Coils of enamelled wire lie in the slots of a motor's steel stator. This part keeps them off the steel. Radial sizes count from the motor's axis, along the middle of a tooth.

- Slot: between two teeth 7 mm wide, 30° apart; from 27.9 to 40.6 mm; corners R0.5; stack 63 mm long.
- Slot mouth: 3 mm wide, toward the axis. A winding needle 2.1 mm thick passes it; leave the full width clear.
- The undersides of the tooth tips, beside the mouth, need cover too.
- After winding, a T-shaped plastic wedge with a head 0.5 mm thick is pushed in behind the tooth tips. It shuts the mouth and reaches 1.8 mm past each of its edges.
- Coil supports 2.5 mm high stand on both ends of each tooth.
- Voltage: up to 565 V between coil and steel.
- Winding up to 155 °C, later potted in epoxy.
- Every tenth of a millimetre of thickness costs copper.
- 48,000 a year.

A moulded lining would need a thicker wall than film, and the coil would pay for it. PPSU film of 0.25 mm stands the heat and sees 565 / 0.25 = 2.3 kV/mm. It is cut flat on a steel-rule die and creased hot over a form, so it keeps the slot's shape while the coils go in.

The section follows both tooth sides and the slot's floor, with R0.5 outside at the creases. Two lips fold in under the tooth tips, each about 2.4 mm long, and end level with the mouth's edges. The needle keeps its full 3 mm. The film ends flush with the steel there, so it is the wedge, lapping each lip by 1.8 mm, that keeps the wires off the mouth's edges.

The liner is 67 mm long. The 2 mm that stand out at each end lengthen the path from wire to steel where the coil turns, and stay below the 2.5 mm supports. Nothing fastens it: the coils press it to the walls and the epoxy fixes it.

CAD program (CadQuery, mm):

```python
"""Slot liner. Creased film."""

from math import cos, dist, radians, sin, tan
import cadquery as cq


def lean(depth, angle):
    """How far a line moves sideways over a depth, at an angle to it."""
    return depth * tan(radians(angle))


def turned(point, angle):
    (x, y), a = point, radians(angle)
    return x * cos(a) - y * sin(a), x * sin(a) + y * cos(a)


STACK = 63
TEETH = 12
HALF_SLOT = 180 / TEETH
TOOTH_W, SHOE_BACK, YOKE, SLOT_MOUTH, SLOT_R = 7, 27.9, 40.6, 3, 0.5
LINER_T, LINER_OVER = 0.25, 2


def in_slot(x, y):
    """A point beside a tooth that lies along x, seen from the slot next to it."""
    return turned((x, y), -HALF_SLOT)


def beside_tooth(x, gap):
    """How far from a tooth's axis a gap in the middle of the slot begins."""
    return lean(x, HALF_SLOT) - gap / 2 / cos(radians(HALF_SLOT))


def both_sides(points, x):
    """A line along one side of a slot, across its middle level with x on the teeth, and back along the other side."""
    return [*points, (x / cos(radians(HALF_SLOT)), 0), *[(u, -v) for u, v in reversed(points)]]


MOUTH_Y = beside_tooth(SHOE_BACK, SLOT_MOUTH)


def liner_side(inset):
    """The corners of a line that follows the slot's walls; the lips end at the mouth, and leave it clear."""
    wall = TOOTH_W / 2 + inset
    return both_sides([in_slot(SHOE_BACK + inset, MOUTH_Y), in_slot(SHOE_BACK + inset, wall), in_slot(YOKE - inset, wall)], YOKE - inset)


def at_creases(points):
    """Picks the upright edges at a line's corners, without its two ends."""
    return lambda edge: any(dist(edge.Center().toTuple()[:2], p) < 1e-3 for p in points[1:-1])


outer, inner = liner_side(0), liner_side(LINER_T)
liner = (
    cq.Workplane("XY")
    .polyline([*outer, *reversed(inner)])
    .close()
    .extrude(STACK + 2 * LINER_OVER)
)
liner = liner.edges("|Z").filter(at_creases(outer)).fillet(SLOT_R)
liner = liner.edges("|Z").filter(at_creases(inner)).fillet(SLOT_R - LINER_T)

result = liner
```
